Students lift this lid to load samples into a spectrophotometer; shut, it must keep room light out, and open, it must stay up unaided. Measure from the hinge axis, a 5 mm rod. The deck's top is 6 mm above it and its underside 3 mm. The deck's opening, 122 mm wide, runs from 11 to 145 mm in front. At 137.5 mm in front the deck rounds down over a 38 mm radius. Hinge lugs on the deck begin 55.2 mm either side of centre. They stand in a slot 148.4 mm wide that runs from 5.8 mm in front to 13.3 mm behind. Below the slot a gutter is free to 32 mm behind and 33 mm down, and its front wall stands 5.6 mm in front. A hand may push the open lid back with 10 N at its front edge. It is wiped with 70 % ethanol. Volume is 3,000 a year.

Light has to turn corners to get in. The lid overlaps the opening by 13 mm at each side, and a lip inside reaches 6 mm below the deck's top, with about 1 mm of play at the sides and 2 mm at front and rear.

To stay up it must pass upright, so it opens 100 degrees. A tail behind the hinge, 30 mm long and 109 mm wide, then meets the gutter's front wall. Shut, the tail lies flat under the deck. A 10 N push at 176 mm puts 10 x 176 / 30 = 59 N on it. In the 3.2 mm web that joins it to the shell, that is about 59 x 21 / 186 = 7 MPa.

Two 4 mm ears run just inside the lugs, bored 5.25 mm for the rod. ABS moulding gives shell, lip, ears and tail in one piece. The shell's wall is 3 mm, its sides have 1 degree of draft, and side pins form the hinge bores.

The part in build123d (millimetres):

```python
"""Lid, drawn shut on the instrument's cover, whose top is the deck.

The origin is the instrument's: X to the right, Y to the rear, Z up.
The hinge axis lies at Y 181, Z 124, and the lid's centre at X 91.
"""

from functools import cache
from math import atan2, cos, degrees, dist, radians, sin, tan
from build123d import *

def polar(r, angle, about=(0, 0)):
    return about[0] + r * cos(radians(angle)), about[1] + r * sin(radians(angle))


def bearing(a, b):
    return degrees(atan2(b[1] - a[1], b[0] - a[0])) % 360


def rise(run, angle):
    return run * tan(radians(angle))


AXIS = (0, 0)
DRAFT, RIB_DRAFT = 1, 0.6
WIDTH = 420
DEPTH = 355
RIM = 15
TOP = 130
NOSE_R, FRONT_LEAN = 38, 4
SLOPE_Y, SLOPE, DECK_Y, CREST_Y, REAR_Z, CONSOLE_RIGHT = 206, 11, 239, 331, 120, 4
MOUTH_W = 122
MOUTH_D = 134
LID_X, LID_W, LID_WALL, LID_TOP, LID_NOSE_R, LID_NOSE_Y, LID_FRONT_Z = 91, 148, 3, 135.5, 40, 44, 107
ROLL_Y = 185
ROLL_R = 7
HINGE_Y, HINGE_Z, HINGE_SEAT, KNUCKLE_R, LID_OPEN = 181, 124, 5.25, 5.2, 100
EAR_X = 53
EAR_T = 4
TAIL_W = 109
TAIL_T = 2.3
TAIL_DROP = 30
BEAM_Y = 103
WELL_D = 144
GUTTER_Y = BEAM_Y + WELL_D / 2


def pad(w, d, r, z0, z1, draft=DRAFT):
    """A block from z0 to z1 that narrows by its draft on the way."""
    with BuildPart() as part:
        with BuildSketch(Plane((0, 0, z0), (1, 0, 0), (0, 0, z1 - z0))):
            RectangleRounded(w, d, r) if r else Rectangle(w, d)
        extrude(amount=abs(z1 - z0), taper=draft)
    return part.part


@cache
def envelope(inset):
    """The cover's outer form, less inset all round: a deck across the width and the console on its left."""
    rear = (DEPTH - rise(REAR_Z - RIM, DRAFT), REAR_Z)
    with BuildPart() as form:
        for crest, right in ((DECK_Y, WIDTH / 2), (CREST_Y, CONSOLE_RIGHT + rise(TOP - RIM, DRAFT))):
            with BuildPart():
                with BuildSketch(Plane.YZ) as side:
                    Polygon((-rise(RIM, FRONT_LEAN), 0), (DEPTH + rise(RIM, DRAFT), 0), rear, (crest, TOP + rise(crest - SLOPE_Y, SLOPE)), (SLOPE_Y, TOP), (rise(TOP - RIM, FRONT_LEAN), TOP), align=None)
                    fillet(side.vertices().sort_by(Axis.X)[1], NOSE_R)
                    offset(amount=-inset, kind=Kind.INTERSECTION)
                extrude(amount=WIDTH, both=True)
                with Locations(((right - WIDTH / 2) / 2, DEPTH / 2)):
                    add(pad(right + WIDTH / 2 - 2 * inset, 2 * DEPTH, 0, RIM, 2 * TOP), mode=Mode.INTERSECT)
    return form.part


def lid_form(inset):
    """The lid's outer form, less inset: flat on top, round over the nose and at the rear."""
    with BuildPart() as form:
        with BuildSketch(Plane.YZ):
            with Locations((LID_NOSE_Y, LID_TOP - LID_NOSE_R)):
                Circle(LID_NOSE_R - inset)
            with Locations((ROLL_Y, LID_TOP - ROLL_R)):
                Circle(ROLL_R - inset)
            with Locations((LID_NOSE_Y, LID_TOP - inset)):
                Rectangle(ROLL_Y - LID_NOSE_Y, LID_NOSE_R, align=(Align.MIN, Align.MAX))
        extrude(amount=WIDTH, both=True)
        with Locations((LID_X, BEAM_Y)):
            add(pad(LID_W - 2 * inset, DEPTH, 0, LID_FRONT_Z, 2 * TOP), mode=Mode.INTERSECT)
    return form.part


def tail_tip():
    """From the hinge, with the lid shut: the edge that meets the gutter's front wall when it is open."""
    meets = GUTTER_Y + rise(TOP - HINGE_Z + TAIL_DROP, RIB_DRAFT) - HINGE_Y, -TAIL_DROP
    return polar(dist(AXIS, meets), bearing(AXIS, meets) + LID_OPEN)


def under_lid(x, width, *outline):
    """A drafted web that hangs from the lid; its outline is taken from the hinge."""
    with BuildPart() as web:
        with BuildSketch(Plane.YZ.offset(x)):
            with Locations((HINGE_Y, HINGE_Z)):
                add(list(outline))
        extrude(amount=width, both=True)
        with Locations((x, HINGE_Y)):
            add(pad(width, 100, 0, LID_TOP, HINGE_Z - 10, RIB_DRAFT), mode=Mode.INTERSECT)
    return web.part


(y, z), rear, deck = tail_tip(), ROLL_Y + ROLL_R - HINGE_Y, TOP - HINGE_Z
tail = Polygon((rear - 3.4, deck + 1), (rear - 3.2, -3.3), (y, z), (y + 0.1, z + TAIL_T), (rear, 0.7), (rear - 0.2, deck), (rear - 1, deck + 1), align=None)
ear = Polygon((-KNUCKLE_R - 0.2, deck + 3), (-KNUCKLE_R, 0), polar(KNUCKLE_R, 285), (rear - 3, -3.2), (rear - 3, deck + 3), align=None), Circle(KNUCKLE_R)
with BuildPart() as lid:
    add(lid_form(0))
    sides = [f for f in lid.faces() if abs(f.normal_at().X) > 0.9]
    fillet([e for f in sides for e in f.edges() if e.center().Z > LID_FRONT_Z + 5 and (e.center().Z > LID_TOP - ROLL_R or e.center().Y < LID_NOSE_Y)], 1.5)
    add([lid_form(LID_WALL), envelope(0)], mode=Mode.SUBTRACT)
    with BuildPart():  # the lip that drops into the mouth and keeps the light out
        with Locations((LID_X, BEAM_Y)):
            w, d = MOUTH_W - 2, MOUTH_D - 4
            add(pad(w, d, 3, LID_TOP, TOP - 6))
            add(pad(w - 3, d - 3, 1.5, TOP - 6, LID_TOP), mode=Mode.SUBTRACT)
        add(lid_form(1), mode=Mode.INTERSECT)
    add([under_lid(LID_X, TAIL_W, tail), *[under_lid(LID_X + side * EAR_X, EAR_T, *ear) for side in (-1, 1)]])
    with Locations(Location((LID_X, HINGE_Y, HINGE_Z), (0, 90, 0))):
        Cylinder(HINGE_SEAT / 2, LID_W, mode=Mode.SUBTRACT)

result = lid.part
```
